A transformer's drain valve screws into its 4 mm steel tank wall, which is far too thin for a thread. Design the piece that gives the valve its seat, 300 a year.

The wall has a 44.4 mm hole; take the wall's outer face as datum. The valve has a G1 male thread that starts 4 mm behind its seating face and is 14 mm long. Its seating face is a 50 mm hexagon. A flat rubber seal, 44 x 33.5 mm and 2 mm thick, goes between the two and should be squeezed to 1.6 mm, no further, however hard the fitter pulls. The joint holds hot oil at about 40 kPa and takes 20 N m when the valve is worked. The seat faces outdoors.

I turn it from S235 bar, because it has to be welded into a mild steel wall without a leak.

A 44 mm spigot, 8 mm long, drops through the 44.4 mm hole and centres the piece. A 56 mm collar stops on the outer face and offers an edge for the weld all round. Together they give 16 mm of G1 thread, of which the valve engages about 13 mm, and 5.4 mm of steel remains round it in the spigot.

The seal lies in a recess, 47 mm across and 1.6 mm deep, at the collar's mouth. The valve's hexagon lands on the rim round it, so metal stops the squeeze at 20%. The recess is 3 mm wider than the seal, which gives the rubber room to spread. Between thread and recess, a plain 34.5 mm bore clears the end of the valve's thread.

The tank's paint is masked off the thread and seat. That alone leaves bare steel outdoors, up to 2.5 mm of it beyond the hexagon's flats, and rust would creep from there under the seal. So the recess gets a film of petroleum jelly before the seal goes in, and once the valve is tight, the rim is wiped clean and the tank's paint is brushed over it and the seam round the hexagon.

CAD program (build123d, mm):

```python
"""Drain socket."""

from build123d import *

G1 = 33.25
SEAL_GAP = 1.6
DRAIN_SEAT = 11
G1_RECESS = 47
DRAIN_FACE = DRAIN_SEAT + SEAL_GAP
DRAIN_SOCKET = [(44, -8, 0), (56, 0, DRAIN_FACE)]
DRAIN_SOCKET_BORE = [(G1, -8, 8), (34.5, 8, DRAIN_SEAT), (G1_RECESS, DRAIN_SEAT, DRAIN_FACE)]


def stepped(steps):
    """Half the section of a turned piece, or of its bore."""
    with BuildSketch(Plane.XZ) as section:
        for d, start, end in steps:
            with Locations((0, start)):
                Rectangle(d / 2, end - start, align=Align.MIN)
    return section.sketch


outside = DRAIN_SOCKET
bore = DRAIN_SOCKET_BORE
low = 0.5
high = 0.5

with BuildPart() as part:
    revolve(stepped(outside), Axis.Z)
    for end, size in ((0, low), (-1, high)):
        if size:
            chamfer(part.edges().group_by(Axis.Z)[end], size)
    if bore:
        revolve(stepped(bore), Axis.Z, mode=Mode.SUBTRACT)

result = part.part
```
